Rung for the sliding section of a two-part ladder on a work trolley. x is measured from the middle of the fixed section's uprights, positive toward the climber.
- Welded between two channels whose inner faces are 391 mm apart. These faces reach from x -40.5 to 19.5; their edges are rounded to 6 mm, so they are flat from x -34.5 to 13.5.
- Beside the lowest rung, a slide pad 24 mm across and 8 mm thick is bolted to each of these faces, with its middle at x -10.5 and 5 mm above the rung's middle.
- The fixed section's uprights reach back to x -20, and its rungs to x 2. The sliding section must pass them freely.
- There is room back to x -50.
- A person with load, 1,500 N, may step on the middle.
- Wet shoes and damp air.
- Three per ladder, 600 a year.

The load acts along the ladder, so I stand a rectangular tube on edge: 30 mm high, 20 deep, 2 mm wall. At mid-span the moment is at most 1,500 x 391 / 4 = 147 N m; over 1,340 mm³ that is 110 MPa, safe in S235. Laid flat, the same tube would be weaker.

With its middle at x -33 the rung fills x -43 to -23. That leaves 3 mm to the fixed uprights and 25 mm to the fixed rungs, and both sections can slide past each other.

The rung's back stands 2.5 mm past the channels and can't be welded to them. Each end is welded along its front, and along its top and bottom as far back as x -34.5. On the lowest rung the slide pads are only 0.5 mm from the front, so the front weld is left out beside them. The top and bottom welds hold even alone: with clamped ends, a step on the middle gives 1,500 x 391 / 8 = 73 N m at each end, or 2,440 N in welds 30 mm apart. Over 11.5 mm with a 2 mm throat that is 106 MPa, against about 200 MPa allowed for a fillet weld in S235. The open back lets the plating baths drain.

It is sawn square to 391 mm and needs no holes. Zinc plating, done with the whole section after welding, stands up to shoes better than paint.

On smooth zinc a wet shoe can slip. So each rung carries a strip of grit-faced anti-slip tape, 14 mm wide and 330 mm long, on the flat of its top, which is just as wide. It is stuck on after plating, on clean, dry zinc, and ends 30 mm short of each channel, clear of the welds. As it lies on top, the gaps to the fixed section stay as they are. Shoes wear the grit down, so a strip that is worn smooth or comes loose must be replaced.

The part in FreeCAD (millimetres):

```python
"""Rung of the sliding section, centred on its own middle, which lies at x -33 in the ladder; Z runs up the ladder."""

import FreeCAD as App
import Part
from FreeCAD import Vector

FLY_Y = 195.5
RUNG = (20, 30)  # the flat of its top, 14 wide, takes anti-slip tape after plating
RUNG_WALL = 2


def rounded_bar(w, h, radius, half):
    bar = Part.makeBox(w, 2 * half, h, Vector(-w / 2, -half, -h / 2))
    corners = [e for e in bar.Edges if e.BoundBox.YLength > half]
    return bar.makeFillet(radius, corners)


def cross_tube(w, h, wall, half):
    """Rectangular tube to EN 10305-5. Along Y; w along X, h along Z."""
    outer = rounded_bar(w, h, 1.5 * wall, half)
    inner = rounded_bar(w - 2 * wall, h - 2 * wall, 0.5 * wall, half)
    return outer.cut(inner)


result = cross_tube(*RUNG, RUNG_WALL, FLY_Y)
Part.show(result)
```
